The head of a disk drive, a ceramic block of 1.25 x 1 x 0.3 mm, flies on an air film and has to pitch and roll freely while it is held firmly sideways. This part carries it under a spring leaf. Distances run from the leaf's mounting hole: the leaf offers a welding area from 6 to 8.2 mm, with an alignment slot of 1.3 x 0.5 mm centred at 7.3 mm, and a dimple 0.06 mm high at 11 mm, on which the head tilts. The leaf slopes 1.2° down toward the platter, yet the head must sit level. The air film can give 12 to 16 µN m to turn the head, so a degree of tilt should take only a small share of that. Our presses go down to 0.05 mm strip. Eight million pieces are wanted each year.

Tilt stiffness rules everything here. In the thinnest strip, 0.05 mm of 301 spring steel, only long and very narrow struts are soft enough. I make two, 0.1 mm wide and 3.7 mm long. Under a pure moment they would take 2EI/L, or 0.11 N mm a radian. But the head turns on the dimple, which lies 0.9 mm from their far ends and not at their middle, and that makes pitching 1.8 times as stiff: 0.19 N mm a radian, or 3.4 µN m a degree. Rolling takes about 3. That is about a quarter of what the air film offers, so a degree of tilt still leaves it most of its moment.

The struts run past the head to a bar at the tip, and a tongue 0.9 mm wide comes back from there under the dimple. This puts the head between the struts' ends without making the part longer.

The struts dip by 0.85° from 8.6 mm on, to make room for the dimple. Near the tip the tongue is bent back by 2.0°, which cancels both the dip and the leaf's slope, so the head lies level. A slot in the welding area allows alignment. It is stamped in a progressive die.

CAD program (OpenSCAD, mm):

```openscad
/* Flexure. */

$fn = 96;
eps = 0.001;

// The corners of one half and their mirror image, about the line y = 0.
function both_sides(corners) =
    concat(corners, [for (i = [len(corners) - 1 : -1 : 0]) [corners[i].x, -corners[i].y]]);

ARM_GAP = 0.8;
SWAGE_T = 0.2;
BEAM_T = 0.05;
BEAM_BEND_X = 4.1;
HEAD_X = 11;
BEAM_SLOT_X = 7.3;
BEAM_SLOT = [1.3, 0.5];
SLIDER = [1.25, 1, 0.3];
LOAD_DIMPLE = [0.2, 0.06];  // the slider pitches and rolls on the dimple: its radius and height
FLEXURE_T = 0.05;
FLEXURE = both_sides([[6, 0.85], [12.2, 0.85]]);  // the thinnest strip that is stamped, with struts 0.1 wide: 3.4 uN m a degree of pitch
FLEXURE_WINDOW = both_sides([[8.2, 0.75], [11.9, 0.75], [11.9, 0.45], [10.4, 0.45]]);  // between two struts and round the tongue
FLEXURE_R = 0.3;  // corner radii
WINDOW_R = 0.1;
STRUT_BEND_X = 8.6;  // the struts dip to clear the dimple, and the tongue is bent back level
TONGUE_BEND_X = 11.7;
FLEXURE_BEND_R = 1;
BEAM_ANGLE = asin((ARM_GAP - SWAGE_T - BEAM_T - LOAD_DIMPLE[1] - FLEXURE_T - SLIDER[2]) / (HEAD_X - BEAM_BEND_X));
STRUT_ANGLE = asin((LOAD_DIMPLE[1] - (TONGUE_BEND_X - HEAD_X) * sin(BEAM_ANGLE)) / (TONGUE_BEND_X - STRUT_BEND_X));
TONGUE_ANGLE = STRUT_ANGLE + BEAM_ANGLE;

// A foil that lies under z = 0, bent across at x toward -z.
module bent(thickness, x, angle, radius) {
    middle = radius + thickness / 2;
    half = angle * PI / 180 * middle / 2;
    axis_z = -thickness / 2 - middle;

    // the fixed side, one facet of the bend and the moved side, each tangent to the arc
    for (i = [0 : 2]) {
        tangent_x = x + (i - 1) * half;
        from = i == 0 ? x - 20 : tangent_x - half / 2 - eps;
        to = i == 2 ? x + 20 : tangent_x + half / 2 + eps;
        translate([x - half, 0, axis_z])
            rotate([0, i * angle / 2, 0])
                translate([-tangent_x, 0, -axis_z])
                    intersection() {
                        children();
                        translate([from, -2, -2]) cube([to - from, 4, 4]);
                    }
    }
}

module window() {
    offset(r = -WINDOW_R) offset(r = 2 * WINDOW_R) offset(delta = -WINDOW_R)
        polygon(FLEXURE_WINDOW);
}

module slot() {
    hull()
        for (side = [-1, 1])
            translate([BEAM_SLOT_X + side * (BEAM_SLOT[0] - BEAM_SLOT[1]) / 2, 0])
                circle(d = BEAM_SLOT[1]);
}

module foil() {
    difference() {
        offset(r = FLEXURE_R) offset(delta = -FLEXURE_R) polygon(FLEXURE);
        window();
        slot();
    }
}

// The area round the tongue, up to just past its bend.
module tongue_area(extra = 0) {
    translate([TONGUE_BEND_X + 0.05 - 2, -0.6]) square([2 + extra, 1.2]);
}

module flat(thickness) {
    translate([0, 0, -thickness]) linear_extrude(thickness) children();
}

module bent_tongue() {
    rotate([0, 0, 180])
        bent(FLEXURE_T, -TONGUE_BEND_X, TONGUE_ANGLE, FLEXURE_BEND_R)
            rotate([0, 0, 180])
                flat(FLEXURE_T)
                    intersection() {
                        foil();
                        tongue_area(eps);
                    }
}

bent(FLEXURE_T, STRUT_BEND_X, STRUT_ANGLE, FLEXURE_BEND_R)
    union() {
        flat(FLEXURE_T)
            difference() {
                foil();
                tongue_area();
            }
        bent_tongue();
    }
```
